We need 40,000 of these a year. Each carries one front roller of a robotic mower and swivels freely, so that the roller trails.
- Datum: the ground under the swivel axis.
- Roller: 80 mm across, 38 mm wide; its 6 mm axle lies 40 mm up and 16 mm behind the swivel axis.
- Swivel stem: 8 mm steel, put in from below; its head is 13 mm across and 2.5 mm thick.
- Bearing above: underside at 95 mm, flush with its housing. Its inner ring, 12.5 mm across, turns with the stem; the outer ring and the housing stand still.
- Load: about 31 N when one roller carries the nose downhill.
- Wet grass, soil and grit.

The roller's top is at 80 mm and the stem's head needs 2.5 mm above it. The bridge's underside therefore lies at 83.5 mm, which leaves about 2 mm between head and roller, since the roller's top lies behind the stem.

Glass-filled PA6 suits wet soil and is stiff enough for 3.5 mm legs. They stand 39 mm apart at the axle, half a millimetre clear of the roller on each side. A core forms the space between them; two slides form their outer faces and the axle holes.

A boss rises from the bridge to the bearing and narrows to 12 mm at its end, so it touches only the inner ring. The load acts 16 mm off the stem, so three 2 mm ribs tie the boss to the bridge. They stop at 91 mm, 4 mm under the housing. The legs end 10 mm below the axle's centre, with rounded corners.

CAD program (CadQuery, mm):

```python
"""Caster fork."""

import math
import cadquery as cq

DRAFT = 0.8  # of ribs, deep bosses and bores
ROLLER_R = 40
TRAIL = 16
AXLE_D, STEM_D, FORK_TOP, FORK_WALL, FORK_GAP = 6, 8, 87, 3.5, 39
FORK_LEG = [(-14, FORK_TOP - FORK_WALL), (-13.9, FORK_TOP), (TRAIL + 6, FORK_TOP), (TRAIL + 9, ROLLER_R - 10, 7), (TRAIL - 7, ROLLER_R - 10, 7), (-13, FORK_TOP - 10)]
CASTER_BEARINGS = (95, 114)  # 608


def tan(degrees):
    return math.tan(math.radians(degrees))


def outline(points, plane="XZ"):
    """A closed line of corners (u, v) or (u, v, c) on the plane; the first corner is sharp."""
    corners = [cq.Vector(p[0], p[1]) for p in points]
    line = cq.Workplane(plane).moveTo(*points[0][:2])
    for i in range(1, len(points)):
        before, at, after = corners[i - 1], corners[i], corners[(i + 1) % len(points)]
        if len(points[i]) > 2:
            c = points[i][2]
            start = at + (before - at).normalized() * c
            end = at + (after - at).normalized() * c
            line = line.lineTo(start.x, start.y).bezier([(at.x, at.y), (end.x, end.y)], includeCurrent=True)
        else:
            line = line.lineTo(at.x, at.y)
    return line.close()


gap = FORK_GAP / 2
lean, foot = (FORK_TOP - ROLLER_R) * tan(1), 12 * tan(1)
arch = [(gap + foot, ROLLER_R - 12), (gap - lean, FORK_TOP - FORK_WALL, 5)]
back = [(gap + FORK_WALL - lean, FORK_TOP, 7), (gap + FORK_WALL + foot, ROLLER_R - 12)]

fork = outline([(-p[0], *p[1:]) for p in back[::-1]] + back + arch + [(-p[0], *p[1:]) for p in arch[::-1]]).extrude(40, both=True)
fork = fork.intersect(outline(FORK_LEG, "YZ").extrude(40, both=True))

boss = (
    cq.Workplane("XZ")
    .polyline([(0, FORK_TOP - 1), (7.8, FORK_TOP - 1), (7.5, CASTER_BEARINGS[0] - 2), (6, CASTER_BEARINGS[0] - 1.5), (6, CASTER_BEARINGS[0]), (0, CASTER_BEARINGS[0])])
    .close()
    .revolve(360, (0, 0), (0, 1))
)

# the ribs are 2 thick at the tip and grow by the draft down to the root
rib_height = 5
grow = 2 * rib_height * tan(DRAFT)
rib_root = cq.Workplane("XY", origin=(0, 0, FORK_TOP - 1))
side_ribs = rib_root.pushPoints([(-10.5, 0), (10.5, 0)]).rect(9 + grow, 2 + grow).extrude(rib_height, taper=DRAFT)
front_rib = rib_root.center(0, (6 + TRAIL + 3) / 2).rect(2 + grow, TRAIL - 3 + grow).extrude(rib_height, taper=DRAFT)

stem_length = CASTER_BEARINGS[0] - (FORK_TOP - 5)
stem_r = (STEM_D + 0.05) / 2
stem = cq.Solid.makeCone(stem_r, stem_r + stem_length * tan(DRAFT), stem_length, cq.Vector(0, 0, FORK_TOP - 5), cq.Vector(0, 0, 1))
axle = cq.Workplane("YZ").center(TRAIL, ROLLER_R).circle((AXLE_D + 0.1) / 2).extrude(30, both=True)

result = fork.union(boss).union(side_ribs).union(front_rib).cut(cq.Workplane(obj=stem)).cut(axle)
```
